- Covers the corner between a post of a switchgear cabinet and the panel on the cabinet's side. It is in full view, and no screw may show.
- One part should serve all four corners; 2,000 a year.
- Datum: the post's inner face, the frame's front (or rear) face, and mid-height.
- Post: 20 wide, 50 deep, 2200 high. The face that lies 50 back has 3.7 pilot holes for 4.8 screws, 12 out from the inner face, at mid-height and 900 above and below.
- Side panel: its outer face stands 50 out and it starts 52.5 back. Its edge fold stops 22 out, so screw heads fit behind it. It goes on after the trim.
- Nothing may stand in front of the frame's face, where doors swing.
- Load: knocks and its own weight.
- Indoors, waterworks and factories.

The screws can hide in only one place: on the post's back face, under the side panel that follows. So the trim wraps round the corner and is fixed from there.

It is folded from 1.5 mm steel into a U, 2200 long, and powder coated because it is in view. Three sides and two folds keep so long a strip straight between screws 900 apart.

- The front leg is 27 wide, flush with the frame's face, and ends 3 from the post.
- The outer side stands 50 out, in line with the side panel.
- The back leg is 45 wide. It laps the post by 15 and has three 5.5 holes, 12 out from the post's inner face.

The back leg ends 51.5 back, which leaves a joint of 1 to the panel.

The holes are symmetrical about mid-height. Turned end for end, the same piece fits left and right, front and rear.

The model, in OpenSCAD:

```openscad
// Corner trim. In the coordinates of the post that it laps.

$fn = 96;

HEIGHT = 2200;
SHEET = 1.5;
LONG_BEND_R = 3;
POST_W = 20;
POST_D = 50;
END_COVER = 30;
TRIM_SCREW_X = 12;
TRIM_SCREWS = [-900, 0, 900];
FRAME_CLEAR = 5.5;

BACK_X = 5;            // free edge of the flange behind the post
FRONT_X = POST_W + 3;  // free edge of the front flange
eps = 0.01;

// Area inside the bends, from x = start, with corners of radius r about the bend centres.
module bend_area(start, r) {
    bend = LONG_BEND_R + SHEET;
    x = POST_W + END_COVER - bend;
    y0 = bend;
    y1 = POST_D + SHEET - bend;

    hull() {
        translate([start, y0 - r]) square([x - start, y1 - y0 + 2 * r]);
        for (y = [y0, y1]) translate([x, y]) circle(r);
    }
}

module section() {
    difference() {
        bend_area(BACK_X, LONG_BEND_R + SHEET);
        bend_area(BACK_X - eps, LONG_BEND_R);
        // The front flange stops short of the post.
        translate([BACK_X - eps, -eps])
            square([FRONT_X - BACK_X + eps, SHEET + 2 * eps]);
    }
}

difference() {
    linear_extrude(HEIGHT, center = true) section();
    for (z = TRIM_SCREWS)
        translate([TRIM_SCREW_X, POST_D - eps, z])
            rotate([-90, 0, 0])
                cylinder(d = FRAME_CLEAR, h = SHEET + 2 * eps);
}
```
